When the hand-brake cable goes slack, this spring turns a caliper's lever back to its stop, with at least 0.5 N·m left at rest. Heights are from the lever hub's outer face and radii from its axis: a nut 17 mm across flats stands on the axis up to 17.2 mm; a fixed 6 mm pin stands at radius 20 mm, with the underside of its 10 mm head at 3 mm; and, seen from the nut's end, the lever's centreline rests 238° counterclockwise from the pin and swings 30° further that way. The lever's arm is 4 mm thick and raised from radius 13.5 mm on, its underside at 7.6 mm and open from radius 22 mm, with its counterclockwise edge 2 mm off the centreline out to radius 26.5 mm; the spring works in salt and water, and 50,000 are wanted yearly.

A torsion coil fits the free ring round the nut. I use 2.3 mm spring steel wire, about 5.4 coils on a mean diameter of 24.5 mm. Its bore of 22.2 mm leaves 1.3 mm to the nut's corners, and the full swing closes it by only about 0.4 mm. The swing winds the coil tighter.

The rate is 206,000 × 2.3⁴ / (64 × 24.5 × 5.4), about 12 N·mm per degree. Fitted with about 80° of wind it gives some 0.95 N·m at rest and 1.3 N·m at full swing. The wire then sees about 1,090 MPa in bending, to be proved by a cycle test.

Both legs leave the coil on a tangent. One bends round the pin at a centreline radius of 4.15 mm, a close fit on 6 mm. The other drops past the lever's edge and turns under the raised arm for 6.9 mm, so it can't jump off. The coils are pitched at 2.7 mm, 0.4 mm apart. The wire is zinc plated, then baked.

CAD program (FreeCAD, mm):

```python
"""Return spring, drawn as fitted with the lever at rest.

Wound free, it has 80 degrees less coil, on a mean diameter of 25.5.
z runs along the lever's axis toward the nut's end, with the hub's outer face at z = 23;
x points 34.9 degrees counterclockwise from the pin.
"""

import math
import FreeCAD as App
import Part
from FreeCAD import Vector

STOP_R = 20
STOP_ANGLE = -13
STOP_D = 6
LEVER_ANGLE = 225
ARM_EDGES = (-16, 2)
WIRE, COIL_R, COIL_PITCH, COIL_TURNS, COIL_Z = 2.3, 12.25, 2.7, 5, 24.3
HOOK_X, HOOK_Z, HOOK_R = 23.5, 26.5, 3.75  # where the spring takes hold of the lever


def polar(r, angle):
    return r * math.cos(math.radians(angle)), r * math.sin(math.radians(angle))


PIN_HOOK_R = (STOP_D + WIRE) / 2
COIL_START = STOP_ANGLE + math.degrees(math.acos((COIL_R + PIN_HOOK_R) / STOP_R))
HOOK_Y = ARM_EDGES[1] + WIRE / 2
HOOK_LENGTH = math.hypot(HOOK_X, HOOK_Y)
HOOK_ANGLE = math.degrees(math.atan2(HOOK_Y, HOOK_X)) + LEVER_ANGLE - COIL_START
HOOK = Vector(*polar(HOOK_LENGTH, HOOK_ANGLE))
COIL_ANGLE = COIL_TURNS * 360 + (HOOK_ANGLE - math.degrees(math.acos(COIL_R / HOOK_LENGTH))) % 360


def spring_legs():
    """The coil, and the corners of the legs at the stop pin and at the lever."""
    helix = Part.makeHelix(COIL_PITCH, COIL_PITCH * COIL_ANGLE / 360, COIL_R)
    coil = helix.translated(Vector(0, 0, COIL_Z)).Edges[0]
    start, end = coil.firstVertex().Point, coil.lastVertex().Point
    heel = start - Vector(0, math.sqrt(STOP_R**2 - (COIL_R + PIN_HOOK_R) ** 2) + PIN_HOOK_R, 0)
    knee, toe = HOOK + Vector(0, 0, end.z), HOOK + Vector(0, 0, HOOK_Z)
    tip = toe + Vector(*polar(8, LEVER_ANGLE - COIL_START - 90))
    return coil, [heel + Vector(PIN_HOOK_R + 3, 0, 0), heel, start], [end, knee, toe, tip]


def rounded_leg(points, radius):
    """Edges of a leg through the points, its right-angled corners bent to the radius."""
    edges = []
    here = points[0]
    for corner, following in zip(points[1:], points[2:]):
        back = (here - corner).normalize()
        ahead = (following - corner).normalize()
        bend_start = corner + back * radius
        bend_middle = corner + (back + ahead) * (radius * (1 - math.sqrt(0.5)))
        bend_end = corner + ahead * radius
        edges.append(Part.LineSegment(here, bend_start).toShape())
        edges.append(Part.Arc(bend_start, bend_middle, bend_end).toShape())
        here = bend_end
    edges.append(Part.LineSegment(here, points[-1]).toShape())
    return edges


coil, first, last = spring_legs()
pin_leg = rounded_leg(first, PIN_HOOK_R)
lever_leg = rounded_leg(last, HOOK_R)
path = Part.Wire(pin_leg + [coil] + lever_leg)

profile = Part.Wire([Part.makeCircle(WIRE / 2, first[0], first[1] - first[0])])
result = path.makePipeShell([profile], True, False)
Part.show(result)
```
